360 of these a year form the body of an electric cylinder. Measure from the foot face; the top face is at 191 mm.

Each end meets a 45 mm square part with a spigot 32.96 mm across and 5 mm high. M4 screws on a 36 mm square enter 13 mm at the foot and 9.4 mm at the top.

A 31.2 mm piston slides inside. Four plastic pads, 6 mm wide, stand out from it to radius 18 at 45° to the sides, and must be guided all the way to keep the piston from turning against 2.2 N m. A magnet on the piston works two cylindrical switches, 4 mm across and 24 long, which users set anywhere along the outside.

One side needs a breather at 96 mm: an M5 plug with a head 7.6 mm across and 2 mm high, lying flush. It comes out for greasing. Thrust is 2,400 N.

Pads and switches both need features that run the full length, and cutting four tracks inside a 191 mm bore would be slow. At 360 a year I use 69 m of profile, so I have the section extruded in 6063 and saw it to length.

The section is 45 mm square with a 32 mm bore. Its four tracks are 6.2 mm wide and reach radius 18.2, which gives the pads 0.2 mm of play in width and in depth. Three sides carry pairs of C-slots, 4.3 mm wide inside with a 3 mm mouth, so a switch slides along but cannot fall out. They leave 2.6 mm of wall to the bore. The fourth side stays free of slots for the breather: an M5 hole with an 8 mm counterbore, 2 mm deep.

Only the ends need accurate machining. Each is faced, bored 33 mm for the spigot and tapped M4 in the four solid corners, 15 mm deep.

CAD program (CadQuery, mm):

```python
"""Barrel."""

import cadquery as cq

LEAD_IN = 0.5
PITCH = {3: 0.5, 4: 0.7, 5: 0.8}
SIDE = 45
TIE_PITCH = 36
SCREW = 4  # M4, in both ends
BARREL_L = 191
BORE = 32
BARREL_R = 3
SLOT_X = 6  # C-slots for 4 mm cylinder switches, on three faces
SLOT_MOUTH = 3
SLOT_D = 4.3
SLOT_DEPTH = 2.6
FLUTE_X = 13
FLUTE_R = 0.8
TRACK_W = 6.2  # four tracks for the guide pads
TRACK_R = 18.2
SPIGOT_D = 33
SPIGOT_H = 5
BARREL_THREAD = 15
PORT_D = 8
PORT_Z = 96  # from the barrel's foot: the barrel breathes here, and takes grease with the plug out
PLUG_THREAD = 5
PLUG_HEAD_H = 2  # it seats in a counterbore of this depth
PAD_ANGLES = (45, 135, 225, 315)
TIES = [(x * TIE_PITCH / 2, y * TIE_PITCH / 2) for x, y in ((1, 1), (-1, 1), (-1, -1), (1, -1))]


def tapped(places, size, depth):
    """A blind tapped hole, drilled three pitches deeper than its thread."""
    return places.cboreHole(size - PITCH[size], size, depth, depth + 3 * PITCH[size])


def recess(place, diameter, depth, lead_in=LEAD_IN):
    """A round seat with its lead-in."""
    return place.cskHole(diameter, diameter + 2 * lead_in, 90, depth)


def barrel_extrusion():
    """The extrusion: flutes on four faces, switch slots on three, and tracks for the guide pads in the bore."""
    body = (
        cq.Workplane("XY")
        .rect(SIDE, SIDE)
        .extrude(BARREL_L)
        .edges("|Z")
        .fillet(BARREL_R)
        .rarray(SIDE, 2 * FLUTE_X, 2, 2)
        .circle(FLUTE_R)
        .cutBlind(BARREL_L)
        .rarray(2 * FLUTE_X, SIDE, 2, 2)
        .circle(FLUTE_R)
        .cutBlind(BARREL_L)
    )

    slot_r = SIDE / 2 - SLOT_DEPTH
    slots = (
        cq.Workplane("XY")
        .pushPoints([(slot_r, -SLOT_X), (slot_r, SLOT_X)])
        .circle(SLOT_D / 2)
        .extrude(BARREL_L)
        .pushPoints([(slot_r + SLOT_D / 2, -SLOT_X), (slot_r + SLOT_D / 2, SLOT_X)])
        .rect(SLOT_D, SLOT_MOUTH)
        .extrude(BARREL_L)
    )
    for angle in (180, 270, 360):
        body = body.cut(slots.rotate((0, 0, 0), (0, 0, 1), angle))

    body = body.cut(cq.Workplane("XY").circle(BORE / 2).extrude(BARREL_L))
    track = cq.Workplane("XY").rect(2 * TRACK_R, TRACK_W).extrude(BARREL_L).edges("|Z").fillet(0.4)
    for angle in PAD_ANGLES[:2]:
        body = body.cut(track.rotate((0, 0, 0), (0, 0, 1), angle))
    return body


barrel = barrel_extrusion()
for end in (">Z", "<Z"):
    barrel = recess(barrel.faces(end).workplane(origin=(0, 0, 0)), SPIGOT_D, SPIGOT_H + LEAD_IN)
    barrel = tapped(barrel.faces(end).workplane(origin=(0, 0, 0)).pushPoints(TIES), SCREW, BARREL_THREAD)

result = barrel.copyWorkplane(cq.Workplane("ZX", origin=(0, SIDE / 2, PORT_Z))).cboreHole(
    PLUG_THREAD, PORT_D, PLUG_HEAD_H, SIDE / 2  # M5
)
```
